- Job: carry the clamping force of a floor anchor through the hollow foot beam of a robot's pedestal, so that the beam is not crushed.
- Datum: the concrete floor, z = 0.
- The beam is a steel box section standing on the floor, 160 mm wide and 60 mm high with 8 mm walls. It can be drilled to suit.
- A 40 mm plate lies on the beam from z = 60 to 100. Over each anchor it has a hole of 60 mm, in which a socket turns the nut.
- Anchor: M24, with a washer of 44 mm outside diameter. The washer must bear inside the 60 mm hole, above the beam.
- Load: 60 kN of steady preload.
- The piece becomes part of a welded and painted pedestal.
- Indoors, dry.
- 6,000 a year.

The anchor's 60 kN has to go straight down, past the beam's 8 mm upper wall, which would sag under it. A plain length of thick tube does that, so I saw it from S235, which welds to the beam without special care.

The bore is 26 mm, which gives the M24 anchor 1 mm all round. The outside is 45 mm, just enough to carry the whole 44 mm washer. The section is π/4 × (45² - 26²) = 1060 mm², so the preload puts 57 MPa on it.

The length is 58 mm. The sleeve stands on the beam's lower wall, 8 mm above the floor, and ends 6 mm above the beam, so the nut clamps the sleeve and that wall, and doesn't squeeze the hollow beam. Those 6 mm also give a fillet weld a wall to lie against. In the 60 mm hole 7.5 mm remain round the sleeve for the weld. It is laid before the plate goes on, because no torch reaches into that gap.

A sleeve that went right through to the floor would be too hard on it. Its end would press on the concrete with the same 57 MPa, and a C25/30 floor may bear at most 3 × 25 / 1.5 = 50 MPa under so small an area, so the concrete could crush and the preload fade. So only the beam's upper wall is opened for the sleeve, and the lower one is drilled 26 mm for the anchor. That 8 mm wall spreads the load some 12 mm beyond the sleeve, over π/4 × (69² - 26²) = 3210 mm², and the floor gets 19 MPa.

CAD program (build123d, mm):

```python
"""Anchor sleeve."""

import math
from build123d import *

CENTRE = [(0, 0)]
FINE_PITCH = {14: 1.5, 18: 1.5}  # M14 and M18 are fine threads
PITCH = {3: 0.5, 4: 0.7, 5: 0.8, 6: 1, 8: 1.25, 10: 1.5, 12: 1.75, 16: 2, 20: 2.5, 24: 3, **FINE_PITCH}
SILL_H, SILL_WALL = 60, 8
ANCHOR_SLEEVE = (45, 26, SILL_WALL, SILL_H + 6)  # it carries the anchor's preload through the hollow sill to its lower wall, which spreads it over the floor
HANGING = (Align.CENTER, Align.CENTER, Align.MAX)
FACING = {"+Z": Rot(0, 0, 0), "-Z": Rot(180, 0, 0), "+Y": Rot(-90, 0, 0), "-Y": Rot(90, 0, 0), "+X": Rot(0, 90, 0), "-X": Rot(0, -90, 0)}


def spot(side, at, level):
    """The place on a face that looks toward side, with its z pointing out of the face."""
    axis = "XYZ".index(side[1])
    return Pos(*at[:axis], level, *at[axis:]) * FACING[side]


def outline(corners):
    """A polygon from (u, v, corner radius)."""
    with BuildSketch(mode=Mode.PRIVATE) as sketch:
        Polygon(*[corner[:2] for corner in corners], align=None)
        for u, v, radius in corners:
            if radius:
                fillet(sketch.vertices().sort_by_distance((u, v, 0))[0], radius)
    return sketch.face()


def disc(radius, at=(0, 0)):
    return Face(Wire.make_circle(radius, Plane((*at, 0))))


def turned(profile):
    """A body of revolution about z from (radius, z) or (radius, z, corner radius)."""
    with BuildPart(mode=Mode.PRIVATE) as body:
        revolve(Plane.XZ * outline([(*point, 0)[:3] for point in profile]), Axis.Z)
    return body.part


def drilled_depth(cut):
    """How deep the full diameter of the drill goes under a blind thread or a reamed hole."""
    return abs(cut.top - cut.floor) + (2 * PITCH[cut.d] if cut.kind == "tap" else 1)


def drill_size(cut):
    return {"drill": cut.d, "sink": cut.d, "ream": cut.d - 0.3}.get(cut.kind) or round(cut.d - PITCH[cut.d] + 0.001, 1)


def cut_profile(cut):
    """What a round feature takes away, as (radius, z) under its top."""
    r, depth = cut.d / 2, abs(cut.top - cut.floor)
    if cut.kind == "spigot":
        return [(cut.core / 2, -depth), (r, -depth), (r, 0), (cut.core / 2 - cut.lead, 0), (cut.core / 2, -cut.lead)]
    floor = [(0, -depth - r * math.tan(math.radians(31)) * (cut.kind == "sink"))]
    if cut.kind in ("tap", "ream"):
        core, deep = drill_size(cut) / 2, drilled_depth(cut)
        floor = [(0, -deep - core * math.tan(math.radians(20))), (core, -deep), (core, -depth)]
    mouth = [(r, -cut.lead), (r + cut.lead, 0)] if cut.lead else [(r, 0)]
    return [*floor, (r, -depth), *mouth, (0, 0)]


def machine(cuts):
    """Takes the listed features out of the piece that is being built."""
    for cut in cuts:
        if cut.kind == "flat":
            a, b = spot(cut.side, cut.at[0], min(cut.top, cut.floor)).position, spot(cut.side, cut.at[1], max(cut.top, cut.floor)).position
            add(Solid.make_box(*(b - a), Plane(a)), mode=Mode.SUBTRACT)
            if cut.d:
                with Locations(*[spot(cut.side, (cut.at[0][0] + cut.d / 2, v), cut.top) for _, v in cut.at]):
                    Cylinder(cut.d / 2, abs(cut.top - cut.floor), align=HANGING, mode=Mode.SUBTRACT)
        elif cut.kind == "slot":
            a, b = [spot(cut.side, at, cut.top).position for at in cut.at]
            with BuildSketch(Plane((a + b) / 2, x_dir=b - a, z_dir=FACING[cut.side].z_axis.direction), mode=Mode.PRIVATE) as mouth:
                SlotCenterToCenter((b - a).length, cut.d)
            extrude(mouth.sketch, -abs(cut.top - cut.floor), mode=Mode.SUBTRACT)
        else:
            tool = turned(cut_profile(cut))
            with Locations(*[cut.slant * spot(cut.side, at, cut.top) for at in cut.at]):
                add(tool, mode=Mode.SUBTRACT)


def plate(face, thickness, holes=(), windows=(), cuts=(), plane=Plane.XY):
    """A flat piece cut from plate; holes are (places, diameter)."""
    with BuildPart() as piece:
        with BuildSketch(plane):
            add(face)
            for places, d in holes:
                with Locations(*places):
                    Circle(d / 2, mode=Mode.SUBTRACT)
            for window in windows:
                add(window, mode=Mode.SUBTRACT)
        extrude(amount=thickness)
        machine(cuts)
    return piece.part


outside, bore, foot, head = ANCHOR_SLEEVE

result = Pos(0, 0, foot) * plate(disc(outside / 2), head - foot, [(CENTRE, bore)])
```
